- Carries the two hinged fingers of a robot's gripper, and rolls with its spindle.
- Datum: the spindle's flange face and axis. X lies in the plane in which the fingers swing.
- Spindle: flange 42 mm in diameter. Four M3 screws come through it at (±10, ±12.5) and stand 7 mm above it.
- Fingers: 15 mm thick, on 6 mm pins 35 mm long, 19 mm above the flange at X = ±20. Their hubs are 10 mm in radius. Their inner levers dip to 5 mm above the flange.
- A 9.9 mm rod slides along the axis and works the levers.
- Each pin bears up to 1,300 N. Bending moment at the flange: up to 21 N m.
- Outdoors, knocked against things.
- 60 a year.

The fingers need support on both sides, so the palm is a fork: one block of 7075, 35 mm wide to match the pins, with a 15.2 mm slot milled right across it. That leaves two cheeks of 9.9 mm and 0.1 mm of play on each side of a finger.

The levers dip to 5 mm above the flange, so the floor of the slot can only be 3.5 mm thick. The M3 threads are 8 mm deep, and their places fall under the cheeks, where there is metal enough. A moment of 21 N m loads two of the screws with about 525 N each.

The pins are pressed into holes reamed to 5.98 mm. Each cheek sees 650 / (6 × 9.9) = 11 MPa. Round each hole the outline is 9 mm in radius, which leaves 6 mm of metal, and the sides taper down to the foot. A 10.5 mm hole lets the rod through.

The part in CadQuery (millimetres):

```python
"""Palm."""

from math import acos, atan2, cos, degrees, hypot, radians, sin
import cadquery as cq

PITCH = {3: 0.5, 4: 0.7, 5: 0.8, 6: 1, 8: 1.25, 10: 1.5}
CORE = {3: 2.5, 4: 3.3, 5: 4.2, 6: 5, 8: 6.8, 10: 8.5}
TIGHT = {3: 2.99, 4: 3.98, 5: 4.98, 6: 5.98, 8: 7.98}  # undersize reamers for pressed dowels
CASE_Z = 66
SPINDLE_FACE = 42
SPINDLE_SCREWS = [(x, y) for x in (-10, 10) for y in (-12.5, 12.5)]
PIVOT_X = 20
PIVOT_Z = 127
PALM_W = 35
FINGER_T = 15


def polar(r, angle, about=(0, 0)):
    return about[0] + r * cos(radians(angle)), about[1] + r * sin(radians(angle))


def holes(places, d, depth):
    return cq.Workplane("XY").pushPoints(places).circle(d / 2).extrude(depth)


def tapped(places, m, depth):
    """Blind threads, drilled three pitches deeper."""
    return holes(places, m, depth).union(holes(places, CORE[m], depth + 3 * PITCH[m]))


def band_normals(circles):
    """The outward direction of a taut band between each circle (x, y, r) and the next; they are listed anticlockwise."""
    return [degrees(atan2(b[1] - a[1], b[0] - a[0]) - acos((a[2] - b[2]) / hypot(b[0] - a[0], b[1] - a[1])))
            for a, b in zip(circles, circles[1:] + circles[:1])]


def band(circles, plane):
    """The outline of such a band."""
    normals = band_normals(circles)
    outline = cq.Workplane(plane).moveTo(*polar(circles[0][2], normals[-1], circles[0]))
    for k, (a, b) in enumerate(zip(circles, circles[1:] + circles[:1])):
        sweep_angle = (normals[k] - normals[k - 1]) % 360
        outline = (
            outline
            .threePointArc(polar(a[2], normals[k - 1] + sweep_angle / 2, a), polar(a[2], normals[k], a))
            .lineTo(*polar(b[2], normals[k], b))
        )
    return outline.close()


PALM_Z = CASE_Z + SPINDLE_FACE

height = PIVOT_Z - PALM_Z

finger_slot = (
    cq.Workplane("XY")
    .workplane(offset=3.5)
    .box(4 * PIVOT_X, FINGER_T + 0.2, 2 * height - 3.5, centered=(True, True, False))
)
pivots = (
    cq.Workplane("XZ")
    .pushPoints([(-PIVOT_X, height), (PIVOT_X, height)])
    .circle(TIGHT[6] / 2)
    .extrude(PALM_W / 2, both=True)
)

palm = (
    band([(-18, 2, 2), (18, 2, 2), (PIVOT_X, height, 9), (-PIVOT_X, height, 9)], "XZ")
    .extrude(PALM_W / 2, both=True)
    .cut(finger_slot)
    .cut(holes([(0, 0)], 10.5, 3.5))
    .cut(pivots)
    .cut(tapped(SPINDLE_SCREWS, 3, 8))
)

result = palm
```
